Carries a robot wheel's hub at one end and the last gear of a gearbox at the other. Positions in mm from the mounting face, positive into the gearbox.

- Hub: 4 mm D-bore, 3.5 across the flat, 8 long, ending at -12.5.
- Front bush: bore 4.00 once fitted, from -1.9 to 2.4; its nose reaches -2.5.
- Thrust washer: bore 4.1, from 2.7 to 3.0, between the front bush and the gear. It takes outward thrust from the gear, with 0.15 end play.
- Gear: bore 3.5, from 3.15 to 6.45, slid on from the inner end. It must not turn on the shaft.
- Rear bush: bore 2.0 once fitted, from 9.15 to 11.1. Its front face takes inward thrust, with 0.15 end play.
- Torque 1.41 N m for a moment, 0.19 running. 10 N across the hub; up to 160 N on the rear bush.
- Dry indoor air; the end stays bare.
- 200,000 a year.

The bare end must not rust and the journals must not wear, so the shaft is hardened 420 stainless: turned, knurled, milled for the flat, then ground on both journals.

Diameters step down inward so that the gear can slide on. The front journal is 3.97. The gear seat behind it carries a straight knurl 3.6 across, which cuts 0.05 a side into the 3.5 bore and locks it. The shoulder at 3.15 stops the gear. Beyond it the shaft is 3.46, which passes the gear's bore freely.

That collar ends at 9.0, leaving the 0.15 play before it thrusts on the rear bush. The stub is 1.97, with an undercut at its root, 0.3 wide and 0.1 deep, where the grinding wheel runs out.

Without it the wheel would leave a radius against the collar. Even a 0.1 radius there would ride on the edge of the rear bush's bore, 0.015 from the stub, before the collar's face touches. The undercut's own 0.1 radius lies below the journal's surface, clear of that edge.

The stub then bears on the bush from 9.3 to 11.1, so the 160 N acts 1.2 mm from the collar. On the 1.77 that the undercut leaves, it gives 192 / 0.544 = 353 MPa in bending, which hardened 420 bears.

The flat is 8 long and ends 2 mm before the front bush. Taken as a 3.5 mm round bar, the D section sees 170 MPa in torsion at 1.41 N m.

The part in CadQuery (millimetres):

```python
"""Output shaft. z = 0 lies in the mounting face; the flat faces +x."""

import cadquery as cq

RUN = 0.03
KNURL_RISE = 0.1  # a straight knurl stands so far over the bore that it cuts into
SLIP = 0.04  # between machined faces
END_PLAY = 0.15  # at each end of a shaft or a stack of gears
LEAD = 0.3  # lead-in chamfers
EDGE = 0.1  # broken edges
FACE_FLOOR = 2.2
THRUST_PAD_H = 0.2  # a pad on the wall that holds the rear bush; a neighbouring gear thrusts on it
LONG_WHEEL = 2
LONG_PINION = 4.4
LONG_GEAR_L = LONG_PINION + LONG_WHEEL
OUTPUT_GEAR_L = 3.3  # the gear that this shaft carries
GEAR_5_Z = 2.9
GEAR_4_Z = GEAR_5_Z + LONG_PINION - 2 * END_PLAY
GEAR_3_Z = GEAR_4_Z + LONG_PINION - END_PLAY
WEB_Z = (GEAR_5_Z + LONG_GEAR_L + END_PLAY + THRUST_PAD_H, GEAR_3_Z - END_PLAY)
SHAFT_D = 4  # takes hubs for 4 mm D-shafts
SHAFT_OUT = 12.5
FLAT_L = 8
FLAT_ACROSS = 3.5
FLANGE_T = 0.5
THRUST_WASHER = (7, 4.1, 0.3)  # outside, bore, thickness
OUTPUT_GEAR_Z = FACE_FLOOR + FLANGE_T + THRUST_WASHER[2] + END_PLAY
SEAT_D = 3.5  # knurled under the gear
STUB_D = 2
UNDERCUT = (0.3, 0.1)  # at the stub's root, where the grinding wheel runs out: width, depth
STUB_END_Z = 11.4
COLLAR_Z = WEB_Z[0] - FLANGE_T - END_PLAY

r, seat, collar, stub = (SHAFT_D - RUN) / 2, (SEAT_D + KNURL_RISE) / 2, (SEAT_D - SLIP) / 2, (STUB_D - RUN) / 2
seat_end = OUTPUT_GEAR_Z + OUTPUT_GEAR_L
width, depth = UNDERCUT
neck = stub - depth

shaft = (
    cq.Workplane("XZ")
    .moveTo(0, -SHAFT_OUT)
    .lineTo(r - LEAD, -SHAFT_OUT)
    .lineTo(r, -SHAFT_OUT + LEAD)
    .lineTo(r, OUTPUT_GEAR_Z)
    .lineTo(seat, OUTPUT_GEAR_Z)
    .lineTo(seat, seat_end)
    .lineTo(collar, seat_end + LEAD)
    .lineTo(collar, COLLAR_Z - EDGE)
    .lineTo(collar - EDGE, COLLAR_Z)
    .lineTo(neck + depth, COLLAR_Z)
    .tangentArcPoint((neck, COLLAR_Z + depth), relative=False)
    .lineTo(neck, COLLAR_Z + width - depth)
    .lineTo(stub, COLLAR_Z + width)
    .lineTo(stub, STUB_END_Z - LEAD)
    .lineTo(stub - LEAD, STUB_END_Z)
    .lineTo(0, STUB_END_Z)
    .close()
    .revolve(360, (0, 0, 0), (0, 1, 0))
)
flat = (
    cq.Workplane("XY")
    .box(SHAFT_D, SHAFT_D, FLAT_L, centered=(False, True, False))
    .translate((FLAT_ACROSS - r, 0, -SHAFT_OUT))
)

result = shaft.cut(flat)
```
